A welding robot's cables end at a flat steel panel on a cast iron box, and this joint has to keep out dust and splashed water (IP54). Design the seal between them.

Measure from the panel's centre. The panel is 236 wide, 152 high and 4 mm thick, with 6 mm corners. The box's mouth behind it is 224 × 126 mm with 10 mm corners. Eight M5 screws pull the panel on, at x = ±32 and ±95, y = ±69 mm. The casting's face is milled. Some grease and oil mist reaches the joint, and dealers open it for service. We need 400 a year.

The joint is flat and both outlines are given, so a sheet seal does it without a groove in the casting. Nitrile rubber stands grease and oil mist. I take it as closed-cell sponge. Such sponge often holds PVC, which gives off acid fumes under a laser, so it is cut with a plotter's knife. That needs no die, which suits 400 a year.

The sheet is 3 mm thick. Two M5 washers, 9 mm across and 1 mm thick, go into each screw hole and stop the panel at 2 mm, so the sponge is squeezed by 1 mm. Its outside follows the panel and its opening follows the box's mouth, so nothing hangs into the cable room. That leaves a band 13 mm wide above and below, and 6 mm at the sides.

The eight holes are 9 mm, for the washers. They sit in the wide bands, with 1.5 mm of rubber toward the mouth and 2.5 mm toward the outside. The sheet has an adhesive back, which holds these narrow strips in place on the panel.

The short sides have no screws between the corners and rely on the 4 mm panel's stiffness, which is too little for a solid sheet. To squeeze 1 mm of solid nitrile of about 5 MPa by 15% takes at least 0.75 MPa, or 4.5 N per mm of the 6 mm band. Over the 138 mm between screws that would bow the panel's outer 23 mm by about 0.8 mm, and the squeeze would be only 0.15 mm. The sponge pushes back with only about 0.1 MPa, or 0.6 N per mm, which bows the panel by 0.1 mm of the 1 mm squeeze. A splash test should still look at the short sides first.

I ask the panel's designer for the sixteen washers, and to set the panel 2 mm off the casting instead of the 0.85 mm that a solid sheet would leave. M5 × 12 screws then still reach 6 mm into the cast iron, which is enough.

CAD program (build123d, mm):

```python
"""Panel gasket."""

import math
from build123d import *

STOP_D = 9  # two small M5 washers in each hole stop the panel at 2 mm


def oblong(width, height, radius, x=0, y=0):
    """The four corner circles of a rounded rectangle."""
    return [(x + a * (width / 2 - radius), y + b * (height / 2 - radius), radius) for a, b in ((1, 1), (-1, 1), (-1, -1), (1, -1))]


BOX_W = 250
BOX_H = 158
BOX_WALL = 13
PANEL_W = 236
PANEL_H = 152
BOX_MOUTH = oblong(BOX_W - 2 * BOX_WALL, BOX_H - 2 * BOX_WALL - 6, 10)
PANEL_SCREWS = [Pos(x, y) for x in (-95, -32, 32, 95) for y in (-69, 69)]
RIM_W = 11
GASKET_T = 3  # closed-cell sponge, before it is squeezed


def tangents(circles, inset=0):
    """The arcs of an outline that runs anticlockwise round circles (x, y, radius; minus for a hollow): x, y, radius, first angle, sweep."""
    ways = [math.atan2(b[1] - a[1], b[0] - a[0]) - math.acos((a[2] - b[2]) / math.dist(a[:2], b[:2])) for a, b in zip(circles, [*circles[1:], circles[0]])]
    return [(x, y, r - inset, ways[k - 1], (ways[k] - ways[k - 1]) % math.tau - math.tau * (r < 0)) for k, (x, y, r) in enumerate(circles)]


def outline(circles, inset=0):
    if len(circles) == 1:
        return Face(Wire.make_circle(circles[0][2] - inset, Plane(origin=circles[0][:2])))
    arcs = [[Vector(x + r * math.cos(a + sweep * t), y + r * math.sin(a + sweep * t)) for t in (0, 0.5, 1)] for x, y, r, a, sweep in tangents(circles, inset)]
    return Face(Wire([edge for a, b in zip(arcs, [*arcs[1:], arcs[0]]) for edge in (Edge.make_three_point_arc(*a), Edge.make_line(a[2], b[0]))]))


def holes(places, d):
    """Round holes in the sketch."""
    with Locations(places):
        Circle(d / 2, mode=Mode.SUBTRACT)


circles = oblong(PANEL_W, PANEL_H, 6)
screws = PANEL_SCREWS
mouth = BOX_MOUTH

with BuildPart() as seal:
    with BuildSketch():
        add(outline(circles))
        add(outline(mouth) if mouth else outline(circles, RIM_W), mode=Mode.SUBTRACT)
        holes(screws, STOP_D)
    extrude(amount=GASKET_T)

result = seal.part
```
